Some users of a microscope lens scanner have objectives with the small RMS thread (20.32 mm, 36 per inch), while its lens holder has M32 × 0.75. This part joins the two and carries up to 500 g; users fit and remove it themselves, and 300 are needed a year. From the holder's shoulder, the M32 thread runs 5.5 mm upward, with fixed metal no nearer than 6 mm; below the shoulder lies an open recess of Ø40.5, and the objective should sit no more than 1.5 mm lower than it would without this part.

Two concentric threads and a square shoulder call for turning, with both threads and the shoulder cut in one chucking. Brass C360 cuts cleanly and runs smoothly in a metal thread that is used often.

The flange is only 1 mm thick, since all of it adds to the optical path. At Ø35 it bears on the shoulder outside the M32 thread and stays well inside the recess. The threaded part is 5.5 mm long and ends flush with the holder's thread.

A relief 1.5 mm wide and 0.55 mm deep behind the flange lets the M32 thread finish, so that the flange seats fully. Both threads have lead-ins.

Two Ø1.6 holes in the flange's face, 26 mm apart, take a pin spanner, because a flange this thin gives little grip.

The part in CadQuery (millimetres):

```python
"""Reducer. M32 outside, RMS inside; z = 0 is the face that bears on the holder's shoulder."""

import cadquery as cq

BOSS_TOP = 26.5
SHOULDER_Z = 21  # heights in the scanner: the top of the holder's thread, and its shoulder
M32 = 32
RMS = 20.32
REDUCER_D, REDUCER_FLANGE = 35, 1
SPANNER_D = 1.6
SPANNER_DEEP = 2
SPANNER_R = 13
UNDERCUT_W, UNDERCUT_DEEP, LEAD_IN, BREAK = 1.5, 0.55, 0.5, 0.15  # thread reliefs and chamfers

r, bore, top = M32 / 2, RMS / 2, BOSS_TOP - SHOULDER_Z
result = (
    cq.Workplane("XZ")
    .polyline([
        # The lead-in of an objective's thread, which opens downward
        (bore, -REDUCER_FLANGE + BREAK), (bore + BREAK, -REDUCER_FLANGE),
        (REDUCER_D / 2, -REDUCER_FLANGE), (REDUCER_D / 2, 0),
        (r - UNDERCUT_DEEP, 0), (r - UNDERCUT_DEEP, UNDERCUT_W), (r, UNDERCUT_W),
        (r, top - LEAD_IN), (r - LEAD_IN, top), (bore, top),
    ])
    .close()
    .revolve(360, (0, 0, 0), (0, 1, 0))
    .faces("<Z")
    .workplane(origin=(0, 0, 0))
    .pushPoints([(SPANNER_R, 0), (-SPANNER_R, 0)])
    .hole(SPANNER_D, SPANNER_DEEP)
)
```
